This part holds the wearer's thigh under vacuum and passes his load to an artificial leg. We make 150 a year, each to one limb's scan. Heights are from the centre of the flat base, x forward, y outward.

- Limb: at 185 mm it spans x -115 to 51 and is 152 mm wide. It ends at 24 mm. Trim line: 298 mm in front, 350 outside, 269 behind, 227 inside.
- Below: a 74 mm pump housing with a face seal of 35 mm bore. Four M6 bolts on a 36 mm square and an 8 mm air port in the centre come up through the base. The pump's rubber check valve, 8.5 mm across, is squeezed into the lowest 5.8 mm of that port. A 5 mm pressure-sensing hose ends under the base at (6, 12.5) and needs an open way up to the disc.
- The bolts end in a metal disc, 64 mm across and 13 thick, with a 3 mm lower edge radius, just under the limb.
- Air valve seat: 23.8 mm body and 39 mm flange, at (16, -55, 68), pointing 64 degrees inward from straight ahead and 9 down.

Load: 1,470 N, and 210 N m at the base. Skin contact and sweat all day.

No two limbs are alike, so a mould would serve once. I sinter the socket from PA12 straight from the scan and lacquer it.

Measured level, the wall is 4 mm and thickens to 8 at the floor, where the bending is highest; square to the skin it is about 3.2 high on the back, near 235 mm, where that slopes 36 degrees. The disc is bonded into a 64.3 mm pocket over 11 mm of solid floor. Round that pocket the ring is about 82 mm outside, with a section modulus near 33,600 mm³: 210,000 / 33,600 = 6 MPa, low enough for nylon that is loaded at every step.

The brim follows the trim line and ends in a round bead of 3.2 mm radius, so that no edge cuts into the thigh.

The valve needs a flat on a curved skin. A mound with a flat 42 mm across stands 1 mm proud of the skin at its centre and about 4 at its sides, and blends out to 68 mm. Its 24 mm bore is flared at the inner end, toward the limb. The bolt and port holes run straight through the floor.

CAD program (CadQuery, mm):

```python
"""Socket."""

import math
import cadquery as cq

Z = cq.Vector(0, 0, 1)
SIDES = (-1, 1)


def sin(degrees):
    return math.sin(math.radians(degrees))


def cos(degrees):
    return math.cos(math.radians(degrees))


def radial(degrees):
    return cq.Vector(cos(degrees), sin(degrees), 0)


BOLT_SQUARE = 36
BOLTS = [(a * BOLT_SQUARE / 2, b * BOLT_SQUARE / 2) for a in SIDES for b in SIDES]
SENSOR_PORT = (6, 12.5)
SENSOR_HOSE = (5, 3)
BOND = 0.15
PORTS = [*((b, 6.6) for b in BOLTS), ((0, 0), 8), (SENSOR_PORT, SENSOR_HOSE[0] + 0.2)]
# height, back, ahead, half width
SOCKET_ROWS = [(0, -38, 38, 38), (10, -42, 40, 40), (22, -52, 45, 46), (42, -68, 52, 57), (73, -82, 56, 65), (124, -98, 56, 72),
               (185, -119, 55, 80), (222, -135, 55, 85), (250, -152, 54, 89), (275, -156, 58, 92), (355, -150, 88, 95)]
BRIM = [298, 330, 346, 350, 338, 298, 269, 252, 236, 227, 232, 260]  # height of the trim line every 30 degrees from the front
SOCKET_WALL, BRIM_BEAD, SOCKET_FLOOR, PLATE_D, PLATE_T, PLATE_R = 4, 3.2, 11, 64, 13, 3
VALVE = cq.Plane(origin=(16, -55, 68), normal=radial(-64) * cos(9) - Z * sin(9))  # 3 mm under the socket's outer skin
VALVE_BOSS_D = 42
VALVE_BOSS_H = 4
VALVE_BLEND_D = 68
VALVE_BORE = 24
VALVE_FOOT = -1.9  # seat and valve end just under the socket's inner skin

ROUND = range(0, 360, 10)


def hoop(points):
    return cq.Wire.assembleEdges([cq.Edge.makeSpline(points, periodic=True, parameters=list(range(len(points) + 1)))])


def loft_skin(hoops):
    """The side faces of a loft, without its flat ends."""
    return [face for face in cq.Solid.makeLoft(hoops).Faces() if face.geomType() != "PLANE"]


def closed_solid(first, skin, last):
    """The solid inside a skin that is closed by flat faces in two hoops."""
    ends = [cq.Face.makeFromWires(first), cq.Face.makeFromWires(last)]
    return cq.Solid.makeSolid(cq.Shell.makeShell([ends[0], *skin, ends[1]])).fix()


def between(rows, marks, s):
    """The row at s on smooth curves that pass through the rows at their marks and never overshoot."""
    rates = [[(v - u) / (m1 - m0) for u, v in zip(a, b)] for a, b, m0, m1 in zip(rows, rows[1:], marks, marks[1:])]
    slopes = [rates[0], *([2 * p * q / (p + q) if p * q > 0 else 0 for p, q in zip(a, b)] for a, b in zip(rates, rates[1:])), rates[-1]]
    k = max(i for i in range(len(rows) - 1) if i == 0 or marks[i] <= s)
    h = marks[k + 1] - marks[k]
    t = (s - marks[k]) / h
    return [(1 + 2 * t) * (1 - t) ** 2 * a + t * (1 - t) ** 2 * h * p + t * t * (3 - 2 * t) * b + t * t * (t - 1) * h * q for a, b, p, q in zip(rows[k], rows[k + 1], slopes[k], slopes[k + 1])]


def socket_point(angle, z, depth=0):
    z, back, ahead, half = between(SOCKET_ROWS, [r[0] for r in SOCKET_ROWS], z)
    return cq.Vector((ahead + back) / 2 + ((ahead - back) / 2 - depth) * cos(angle), (half - depth) * sin(angle), z)


def on_socket(point, depth):
    """The point of the skin that lies level with a point near it."""
    _, back, ahead, half = between(SOCKET_ROWS, [r[0] for r in SOCKET_ROWS], point.z)
    return socket_point(math.degrees(math.atan2(point.y / half, (2 * point.x - ahead - back) / (ahead - back))), point.z, depth)


def valve_mound():
    """A flat for the valve's seat that blends into the outer skin, and ends in the middle of the wall."""
    root, hem, knee, rim = ([VALVE.toWorldCoords(radial(a) * (d / 2) + Z * z) for a in ROUND] for d, z in ((VALVE_BOSS_D, -20), (VALVE_BLEND_D, 0), (VALVE_BOSS_D + 6, 0), (VALVE_BOSS_D, VALVE_BOSS_H)))
    blend = [hoop([on_socket(a, 0.3) * (1 - t) ** 2 + on_socket(b, 0) * (2 * t * (1 - t)) + c * (t * t) for a, b, c in zip(hem, knee, rim)]) for t in (0, 0.25, 0.5, 0.75, 1)]
    foot = hoop(root)
    skin = loft_skin([foot, blend[0]]) + loft_skin(blend)
    core = cq.Solid.makeLoft([hoop([socket_point(a, z, SOCKET_WALL / 2) for a in ROUND]) for z in range(20, 121, 10)])
    return cq.Workplane(obj=closed_solid(foot, skin, blend[-1])).cut(cq.Workplane(obj=core))


brim = {a: between([(h,) for h in BRIM * 3], range(-360, 720, 30), a)[0] - 2 * BRIM_BEAD for a in ROUND}
floor, steps = SOCKET_FLOOR + PLATE_T, [k / 24 for k in range(25)]
outer = [hoop([socket_point(a, brim[a] * t) for a in ROUND]) for t in steps]
inner = [hoop([socket_point(a, floor + (brim[a] - floor) * t, SOCKET_WALL * (1 + (1 - t) ** 8)) for a in ROUND]) for t in steps]
bead = [hoop([socket_point(a, brim[a] + BRIM_BEAD * (1 + sin(t)), SOCKET_WALL / 2 - BRIM_BEAD * cos(t)) for a in ROUND]) for t in range(0, 181, 45)]
skin = [face for hoops in (outer, [outer[-1], *bead, inner[-1]], inner) for face in loft_skin(hoops)]

valve_bore = cq.Workplane(VALVE).workplane(offset=-15).circle(VALVE_BORE / 2).extrude(30)
valve_flare = cq.Solid.makeCone(VALVE_BORE / 2, VALVE_BORE / 2 + 8, 5, VALVE.toWorldCoords((0, 0, VALVE_FOOT)), VALVE.zDir * -1)
plate_seat = (
    cq.Workplane("XY", origin=(0, 0, SOCKET_FLOOR))
    .circle(PLATE_D / 2 + BOND)
    .extrude(PLATE_T + 0.5)
    .faces("<Z")
    .edges()
    .fillet(PLATE_R)
)

socket = (
    cq.Workplane(obj=closed_solid(outer[0], skin, inner[0]))
    .union(valve_mound())
    .cut(valve_bore)
    .cut(cq.Workplane(obj=valve_flare))  # no sharp edge toward the limb
    .cut(plate_seat)
)
for spot, d in PORTS:
    socket = socket.cut(cq.Workplane("XY").pushPoints([spot]).circle(d / 2).extrude(floor))

result = socket
```
